Fifty thousand of these compound gears a year form the first step of a servo's greased gear train, turning at about 2,000 rpm on a fixed 1.2 mm steel pin. With z=0 at the thrust pad under the gear, a brass pinion of 10 teeth, module 0.2 and 2.56 mm tip diameter drives it from z=-0.05 to 1.25, and it drives a wheel of 43 teeth, module 0.25 and 11.12 mm tip diameter at z=1.3 to 2.8; both turn on one axis 6.85 mm away, and the reductions are 5.9 and 3.9. The deck lies at z=-0.2, the next gear on the same pin begins at z=3.25, and the torque passed on at stall is 15 mN m.

The reductions fix 59 teeth on the wheel and 11 on its pinion. Both rows are moulded as one piece in glass-filled nylon, with teeth and bore in the same mould half so that they run true to each other.

The driven wheel starts at z=1.3, so this gear's wheel is only 0.8 mm thick, and 0.45 mm of air stays between the two. That face is enough for the 3 N at the first mesh. The pinion sees more: 15 mN m on a 1.29 mm base radius is 12 N. A profile shift of 0.6 thickens its teeth, and 0.6 mm of plastic remains between root and bore.

The gear is 3.15 mm high in a 3.25 mm space, and its 1.22 mm bore runs free on the pin. The moulding gates sit in three dimples 0.2 mm deep in the lower face, so their stubs cannot scrape the deck.

The part in CadQuery (millimetres):

```python
"""First gear. Wheel that meets the motor's pinion, with its own pinion on top.
Here z = 0 is the wheel's lower face, which lies 0.05 above the thrust pad."""

import math
import cadquery as cq

DECK_Z, DECK_T = 13.85, 1  # the deck's underside, above the servo's base, and its thickness
DECK_TOP = DECK_Z + DECK_T
LEAD_IN = 0.3
FAST_CENTRES = 6.85
STAGE_1 = (0.2, 10, 59, 0.4, 2.56, 11.9, FAST_CENTRES)  # motor to gear 1
STAGE_2 = (0.25, 11, 43, 0.6, 3.52, 11.12, FAST_CENTRES)  # gear 1 to gear 2
PRESSURE_ANGLE = 20
PINION_CLEARANCE, WHEEL_CLEARANCE = 0.3, 0.2  # x module, between the root and the tip of the mating tooth
TOOTH_THINNING = 0.02  # x module, on each gear
MESH_PLAY = 0.02  # by which each centre distance exceeds that of the profile shifts
END_PLAY = 0.05
WHEEL_GAP = 0.45  # between wheels that overlap: 0.15 is left with all end play and tilt taken up
GEAR_1_FACE = 0.8
GEAR_2_FACE = 1.5
THRUST_TOP = DECK_TOP + 0.2
GEAR_1_Z = THRUST_TOP + END_PLAY
GEAR_2_Z = GEAR_1_Z + GEAR_1_FACE + WHEEL_GAP
GEAR_3_Z = GEAR_2_Z + GEAR_2_FACE + WHEEL_GAP
GEAR_1_H = GEAR_3_Z - END_PLAY - GEAR_1_Z
GATE_1_R = 3.6
DIMPLE_D = 1.6
DIMPLE_DEPTH = 0.2
PIN_D, PIN_PLAY = 1.2, 0.02  # the pins are pushed size on size into blind seats, which keep them captive; the gears run free


def polar(radius, angle):
    return radius * math.cos(angle), radius * math.sin(angle)


def involute(angle):
    return math.tan(angle) - angle


def tip_radius(stage, pinion=False):
    return stage[4 if pinion else 5] / 2


def teeth(stage, z, pinion=False):
    """Involute outline with fully rounded roots, at height z. A pinion has a gap on +X, a wheel a tooth on -X."""
    module, pinion_count, wheel_count, pinion_shift, *_, centres = stage
    pressure, both = math.radians(PRESSURE_ANGLE), pinion_count + wheel_count
    working = math.acos(module * both / 2 * math.cos(pressure) / (centres - MESH_PLAY))
    wheel_shift = both * (involute(working) - involute(pressure)) / (2 * math.tan(pressure)) - pinion_shift
    count, shift, clearance = (pinion_count, pinion_shift, PINION_CLEARANCE) if pinion else (wheel_count, wheel_shift, WHEEL_CLEARANCE)
    base, pitch = module * count / 2 * math.cos(pressure), 2 * math.pi / count
    root, tip = centres - tip_radius(stage, not pinion) - clearance * module, tip_radius(stage, pinion)
    half_tooth = (math.pi / 2 + 2 * shift * math.tan(pressure) - TOOTH_THINNING) / count + involute(pressure)
    # The flank runs by its roll angle, from where the root's round touches it to the tip.
    top = math.tan(math.acos(base / tip))
    round_bottom = lambda roll: base * (roll + math.tan((math.pi / 2 - (pitch / 2 - half_tooth + roll)) / 2))
    foot = min((top * k / 100 for k in range(5, 100)), key=lambda roll: abs(round_bottom(roll) - root))
    flank = [(base * math.hypot(1, roll), half_tooth - involute(math.atan(roll))) for roll in (foot + (top - foot) * k / 5 for k in range(6))]
    first = pitch / 2 if pinion else math.pi
    outline = cq.Workplane("XY", origin=(0, 0, z)).moveTo(*polar(flank[0][0], first - flank[0][1]))
    for k in range(count):
        middle = k * pitch + first
        rising = [polar(r, middle - a) for r, a in flank]
        falling = [polar(r, middle + a) for r, a in reversed(flank)]
        outline = (
            outline.spline(rising[1:], includeCurrent=True)
            .threePointArc(polar(tip, middle), falling[0])
            .spline(falling[1:], includeCurrent=True)
            .threePointArc(polar(root, middle + pitch / 2), polar(flank[0][0], middle + pitch - flank[0][1]))
        )
    return outline.close()


def blind_hole(d, depth, lead_in=LEAD_IN):
    """A flat-bottomed hole with a chamfered mouth, from z = 0 downward."""
    return (
        cq.Workplane("XZ")
        .polyline([(0, 0), (0, -depth), (d / 2, -depth), (d / 2, -lead_in), (d / 2 + lead_in, 0)])
        .close()
        .revolve(360, (0, 0), (0, 1))
    )


def gate_dimples(radius, depth=DIMPLE_DEPTH):
    """Three hollows in a ring, from z = 0 upward."""
    dimple = cq.Solid.makeCone(DIMPLE_D / 2, DIMPLE_D / 2 - DIMPLE_DEPTH, depth)
    return cq.Workplane("XY").polarArray(radius, 0, 360, 3).eachpoint(lambda loc: dimple.moved(loc))


result = (
    teeth(STAGE_1, 0)
    .extrude(GEAR_1_FACE)
    .union(teeth(STAGE_2, GEAR_1_FACE, pinion=True).extrude(GEAR_1_H - GEAR_1_FACE))
    .cut(gate_dimples(GATE_1_R))
    .cut(blind_hole(PIN_D + PIN_PLAY, GEAR_1_H, LEAD_IN / 2).translate((0, 0, GEAR_1_H)))
)
```
